A 4.6 kg battery slides rearward over a flat base plate until it meets this piece, which then holds its rear end down and sideways. The battery's front end is held separately.

Datum: the plate's top, under the middle of the battery's rear face. The battery has two holes in that face, 6.2 mm across, widened to 7.2 mm at the mouth, and 10 mm deep, 50 mm to each side and 8 mm above the plate. It must find them blind. The plate has M5 threads 12 mm deep, 30 mm to each side and 6 mm behind the face. Behind the face only a 14 mm strip of plate is flat; then a recess begins.

Over sills, allow five times the battery's weight, about 115 N at this end. It stays dry. Yearly need: 800.

I use a plain bar, 120 × 12 × 16 mm, sawn from aluminium flat bar. Its 12 mm depth fits the 14 mm strip with 2 mm to spare, and the height of 16 puts the battery's holes at mid-height.

Two reamed 6 mm seats go right through, 50 mm to each side. They take 20 mm dowels: 12 mm sit in the bar and 8 mm stand out, short of the 10 mm holes. The battery's holes are 0.2 mm larger than the dowels, which alone wouldn't find them. Their 7.2 mm mouths catch a dowel that is 0.6 mm off centre, and its chamfered end adds a little, so the battery is shifted sideways by feel until it slides on without being seen. Each dowel carries under 60 N, which is little for 6 mm steel.

Two 5.5 mm holes at ±30 let M5 screws down into the plate. They stand inboard of the dowels and don't cross them. There is no bend or pocket, so sawing, reaming and a drill jig make the whole piece.

CAD program (CadQuery, mm):

```python
"""Battery stop. The battery's rear end slides onto its two pins.
The origin is the middle of the bar's underside, 6 mm behind the battery's rear face; y points forward, to the battery."""

import cadquery as cq

RIGHT = 1
LEFT = -1
SIDES = (RIGHT, LEFT)
CLEARANCE = {3: 3.4, 4: 4.5, 5: 5.5, 6: 6.6, 8: 8.4}
LEAD_IN = 0.5
DOWEL = (6, 20)
BATTERY_STOP = (120, 12, 16)
BATTERY_PINS = 50
BATTERY_STOP_SCREWS = 30

_, depth, height = BATTERY_STOP
bar = (
    cq.Workplane("XY")
    .box(*BATTERY_STOP, centered=(True, True, False))
    .faces(">Z")
    .workplane(origin=(0, 0, height))
    .pushPoints([(side * BATTERY_STOP_SCREWS, 0) for side in SIDES])
    .hole(CLEARANCE[5])
    # A reamed or bored seat with a lead-in
    .faces(">Y")
    .workplane(origin=(0, depth / 2, height / 2))
    .pushPoints([(side * BATTERY_PINS, 0) for side in SIDES])
    .cskHole(DOWEL[0], DOWEL[0] + 2 * LEAD_IN, 90)
)

result = bar
```
